In the dry tail of an underwater vehicle, a servo crank pushes and pulls the tiller of the diving planes through a link whose two eyes lie 265.5 mm apart. The eyes belong to bought rod ends with M6 inside threads, about 12 mm deep, whose faces stand 30 mm from the eye's centre; a 3 mm thin nut locks each one. With a plane jammed at full angle the motor can load the link with about 650 N either way. Design the bar between the rod ends, six a year.

Pushing is the hard case. A plain M6 threaded rod has a core of 4.77 mm, and over 265.5 mm it buckles at π² × 193,000 × 25.4/265.5² = 686 N. That is hardly more than the 650 N it must carry.

So the bar is 10 mm thick between its ends. At that thickness from eye to eye it would buckle at about 13 kN; the thin M6 necks beside the rod ends bring this down to about 9 kN. The necks yield before that: they are 4.6 mm across at their thinnest, and annealed 316 yields at about 205 MPa, so they bear 205 × 16.6 = 3,400 N, still five times the load. Only the last 18 mm at each end is turned down and threaded M6, enough for the rod end and its lock nut.

The whole bar is 226 mm long, turned from 316. The faces of the rod ends lie 265.5 − 2 × 30 = 205.5 mm apart, so 10.2 mm enters each 12 mm thread, and 1.8 mm is left for adjustment. A round 230 mm would be too long: 12.2 mm would have to enter each thread, and the bar would bottom with the eyes still 0.5 mm too far apart. A 2 mm wide relief, 4.6 mm across, lets each thread run out before the shoulder. It is the thinnest place, and 650 N puts 39 MPa on it.

CAD program (build123d, mm):

```python
"""Plane rod. Thick between its M6 ends, since it is long enough to buckle."""

from math import hypot
from build123d import *

TAIL_X = 880
END_SPIGOT = 55
STOCK_X = 735
FRAME_X = TAIL_X + END_SPIGOT
FRAME_T = 9.53
SERVO_OFF = 56
LINKS = (FRAME_X - SERVO_OFF - STOCK_X, FRAME_X + FRAME_T + SERVO_OFF - STOCK_X)
ROD_END_L = 30
PLANE_ROD_D = 10
ROD_THREAD = 18


def broken(points):
    """A side of a turned piece as (r, z); a third number chamfers that corner."""
    side = []
    for k, (r, z, *size) in enumerate(points):
        for other in (points[k - 1], points[k + 1]) if size else ():
            reach = size[0] / hypot(other[0] - r, other[1] - z)
            side.append((r + (other[0] - r) * reach, z + (other[1] - z) * reach))
        side += [(r, z)] * (not size)
    return side


def shaft_side(*points, edge=0.5):
    """An outside, from the lower end to the upper, with a chamfer at both ends."""
    (r0, z0), (r1, z1) = points[0], points[-1]
    return broken([(0, z0), (r0, z0, edge), *points[1:-1], (r1, z1, edge), (0, z1)])[1:-1]


def half_section(outside, inside=None):
    with BuildSketch(Plane.XZ) as half:
        with BuildLine():
            Polyline(*outside, *(inside or [(0, outside[0][1]), (0, outside[-1][1])])[::-1], close=True)
        make_face()
    return half.sketch


def hoop(r0, r1, z0, z1):
    return half_section([(r1, z0), (r1, z1)], [(r0, z0), (r0, z1)])


def cut_grooves(grooves):
    for r, z0, z1 in grooves:
        revolve(hoop(r, r + 8, z0, z1), Axis.Z, mode=Mode.SUBTRACT)


PLANE_ROD_L = round(LINKS[1] - 2 * ROD_END_L + 20)  # about 10 of thread in each rod end, which is 12 deep
ROD_OUTSIDE = shaft_side((3, 0), (3, ROD_THREAD), (PLANE_ROD_D / 2, ROD_THREAD, 0.5), (PLANE_ROD_D / 2, PLANE_ROD_L - ROD_THREAD, 0.5), (3, PLANE_ROD_L - ROD_THREAD), (3, PLANE_ROD_L), edge=0.7)
ROD_RELIEFS = [(2.3, z, z + 2) for z in (ROD_THREAD - 2, PLANE_ROD_L - ROD_THREAD)]

with BuildPart() as rod:
    revolve(half_section(ROD_OUTSIDE), Axis.Z)
    cut_grooves(ROD_RELIEFS)

result = rod.part
```
